- Body-side half of the shell round a hip walking aid's spring unit. Datum: hip axis on the bracket's face; x along the neck, z outward.
- Cover: meets it at z = 17, 84 mm wide with a round end about the hip axis, narrowing to 31 mm at x = 82. Its tongue is 1 mm thick and 1.9 deep, 1.15 mm inside the skin.
- Cover screws: M3 x 6 with 5.6 mm heads, driven from the bracket side at (32, ±25) and (43, ±19), into 4 mm inserts.
- Metal housing: stands on the bracket on 8.4 mm feet at (-18, ±14) and (20, ±18) and a 16 mm boss at the axis; its plate starts at z = 2.5. A 16 x 2 O-ring lies round the boss. Its neck is 26 mm across, centred on z = 17.
- An arm, inner face at z = 11.5, sweeps the round end as far as x = 14. A strip brush on the cover closes its slot: 1 mm thick, 39 mm in outer radius about the hip axis, down to z = 9.9 and on to x = 18.5.
- No spring load; splash, 1 m drops, -10 °C. Left and right units share it; 4,000 a year.

This half only has to cover, so it is a PC-ABS moulding, tough in the cold, with 2.2 mm walls and 1.5 degrees of draft. It is symmetrical about the neck, so one mould serves both hips.

The housing's feet pass through clearance holes and stand on the bracket, so no spring force crosses the plastic. The floor needs no screws of its own. The O-ring has 1.5 mm of room for its 2 mm cord, and presses the floor down on the bracket.

Round the end, the wall stops at z = 10.9, 0.6 mm below the arm, as far as x = 16.5. The cover's brush hangs 1 mm past that edge, inside the wall, against splash. Elsewhere a rebate takes the cover's tongue with 0.1 mm of play.

Four wells, 6.4 mm wide at the head, bring the screws to a 2 mm floor under the seam. That leaves 4 mm of thread for the inserts.

CAD program (CadQuery, mm):

```python
"""Pod base."""

from math import cos, hypot, pi, radians, sin, tan
import cadquery as cq

POD_AXIS = 17  # height of the neck's axis and of the seam
POD_WALL = 2.2
POD_ROWS = [  # x, half width, height over the seam, fullness of the cover, fullness of the base
    (0, 42, 17, 4, 6), (4, 42, 17, 4, 6), (9, 42, 17, 4, 6), (16, 42, 17, 4, 6), (24, 41.5, 17, 4, 6), (32, 40.5, 17, 3.9, 5.7), (39, 38.7, 17, 3.7, 5.2),
    (46, 35.5, 16.9, 3.4, 4.5), (52, 31, 16.7, 3.1, 3.7), (57, 25.8, 16.4, 2.7, 3), (62, 20.8, 16, 2.4, 2.5), (67, 17.4, 15.7, 2.15, 2.15),
    (72, 15.7, 15.5, 2, 2), (77, 15.4, 15.4, 2, 2), (82, 15.4, 15.4, 2, 2)]
POD_BELLY = 0.09  # the base is this much deeper than the cover, and cut flat
POD_DRAFT, SHUT_OFF = 1.5, 3.5  # degrees on walls, and where steel meets steel
COVER_SCREWS = [(32, 25), (32, -25), (43, 19), (43, -19)]
TONGUE_T, TONGUE_H, TONGUE_PLAY = 1, 1.9, 0.1
ARM_SLOT_END, ARM_SLOT_PLAY = 16.5, 0.6
WELL_D, WELL_WALL, WELL_FLOOR = 6.4, 1.4, 2
CORD_ROOM = 1.5
CORD_SEAT_D = 21.5
LOW_FEET, HIGH_FEET = [(-18, 14), (-18, -14)], [(20, 18), (20, -18)]
FOOT_D = 8.4
FOOT_H = 2.5
SHAFT_BOSS_D = 16
CAM_T = 5
ARM_T = 3
CLEAR = {3: 3.4, 4: 4.5}
FEET = LOW_FEET + HIGH_FEET
ARM_Z = POD_AXIS - CAM_T / 2 - ARM_T


def pod_section(x, half, high, fullness):
    """Half a superellipse over the seam (under it, if high is negative), leaning in by the draft."""
    lean, steps = tan(radians(POD_DRAFT)) * abs(high), 400
    turns = [k * pi / steps for k in range(steps + 1)]
    rises = [sin(t) ** (2 / fullness) if 0 < k < steps else 0 for k, t in enumerate(turns)]
    fine = [cq.Vector(x, (half - lean * r) * abs(cos(t)) ** (2 / fullness) * (1 if t < pi / 2 else -1), POD_AXIS + high * r) for t, r in zip(turns, rises)]
    run = [0]
    for a, b in zip(fine, fine[1:]):
        run.append(run[-1] + (b - a).Length)
    spots = [(sum(r <= s for r in run) - 1, s) for s in [run[-1] * k / 16 for k in range(1, 16)]]
    points = [fine[0], *(fine[i] + (fine[i + 1] - fine[i]) * ((s - run[i]) / (run[i + 1] - run[i])) for i, s in spots), fine[-1]]
    ways = [cq.Vector(0, -lean, way * high).normalized() * (run[-1] / 16) for way in (1, -1)]
    return cq.Edge.makeSpline(points, tangents=ways, parameters=list(range(17)), scale=False)


def pod_body(side, inset=0, past=0):
    """The solid form of the cover (side 1) or the base (side -1), so far inside its skin: a round end, lofted on into the neck."""
    curves = []
    for k, (x, half, high, *fullness) in enumerate(POD_ROWS):
        before, after = POD_ROWS[max(k - 1, 0)], POD_ROWS[min(k + 1, len(POD_ROWS) - 1)]
        slope, full = (after[1] - before[1]) / (after[0] - before[0]), fullness[side < 0]
        belly = 1 + POD_BELLY * (side < 0) * min((full - 2) / 2, 1)
        curves.append(pod_section(x + past * (k == len(POD_ROWS) - 1), half - inset * hypot(1, slope), side * (high * belly - inset), full))
    rim = curves[0].trim(0, 8)
    middle = cq.Vector(0, 0, POD_AXIS)
    quarter = cq.Wire.assembleEdges([rim, cq.Edge.makeLine(rim.endPoint(), middle), cq.Edge.makeLine(middle, rim.startPoint())])
    neck = cq.Solid.makeLoft([cq.Wire.assembleEdges([curve, cq.Edge.makeLine(curve.endPoint(), curve.startPoint())]) for curve in curves])
    end = cq.Solid.revolve(quarter, [], 180, cq.Vector(0, 0, 0), cq.Vector(0, 0, 1))
    body = cq.Workplane(obj=neck).union(cq.Workplane(obj=end))
    if side < 0:
        body = body.cut(cq.Workplane("XY", origin=(0, 0, inset)).rect(300, 300).extrude(-20))
    return body


def pod_seam(inset):
    """The pod's outline at the seam from the hip axis to the neck, so far inside its skin."""
    return max(pod_body(1, inset, 1).faces("<Z").vals(), key=lambda f: f.Area()).outerWire()


def neck_end(side):
    """The drafted plane on which a shell's neck ends."""
    return cq.Plane(origin=(POD_ROWS[-1][0] - 0.3, 0, POD_AXIS), xDir=(0, 1, 0), normal=(-1, 0, -side * tan(radians(SHUT_OFF))))


def arm_slot():
    """The opening through which the arm swings."""
    floor = ARM_Z - ARM_SLOT_PLAY
    side_view = [(-70, floor), (ARM_SLOT_END, floor), (ARM_SLOT_END + 1, POD_AXIS + 1), (-70, POD_AXIS + 1)]
    return cq.Workplane("XZ").polyline(side_view).close().extrude(60, both=True)


def screw_cones(d, top):
    """A drafted cone at each cover screw, d wide at its top."""
    cone = cq.Solid.makeCone(d / 2 + 0.3, d / 2, POD_AXIS, cq.Vector(0, 0, top - POD_AXIS))
    return cq.Workplane(obj=cq.Compound.makeCompound([cone.moved(cq.Location((x, y, 0))) for x, y in COVER_SCREWS]))


def make_pod_base():
    rebate = cq.Solid.extrudeLinear(pod_seam(POD_WALL - TONGUE_T - 0.05 - TONGUE_PLAY), [], cq.Vector(0, 0, -(TONGUE_H + 2 * TONGUE_PLAY)))
    base = (
        pod_body(-1)
        .cut(pod_body(-1, POD_WALL, 1))
        .cut(cq.Workplane(obj=rebate))
        .cut(cq.Workplane(neck_end(-1)).rect(100, 100).extrude(-10))
        .cut(arm_slot())
    )
    wells = screw_cones(WELL_D + 2 * WELL_WALL, POD_AXIS).intersect(pod_body(-1, POD_WALL / 2))
    base = base.union(wells).cut(screw_cones(WELL_D, POD_AXIS - WELL_FLOOR))
    base = base.cut(cq.Workplane("XY", origin=(0, 0, POD_AXIS - WELL_FLOOR)).pushPoints(COVER_SCREWS).circle(CLEAR[3] / 2).extrude(WELL_FLOOR))
    # the housing's feet stand on the bracket through these
    base = base.cut(cq.Workplane("XY").pushPoints(FEET).circle(FOOT_D / 2 + 0.4).extrude(POD_WALL))
    base = base.cut(cq.Workplane("XY").circle(SHAFT_BOSS_D / 2 + 0.25).extrude(POD_WALL))
    return base.cut(cq.Workplane("XY", origin=(0, 0, FOOT_H - CORD_ROOM)).circle(CORD_SEAT_D / 2).extrude(CORD_ROOM))


result = make_pod_base()
```
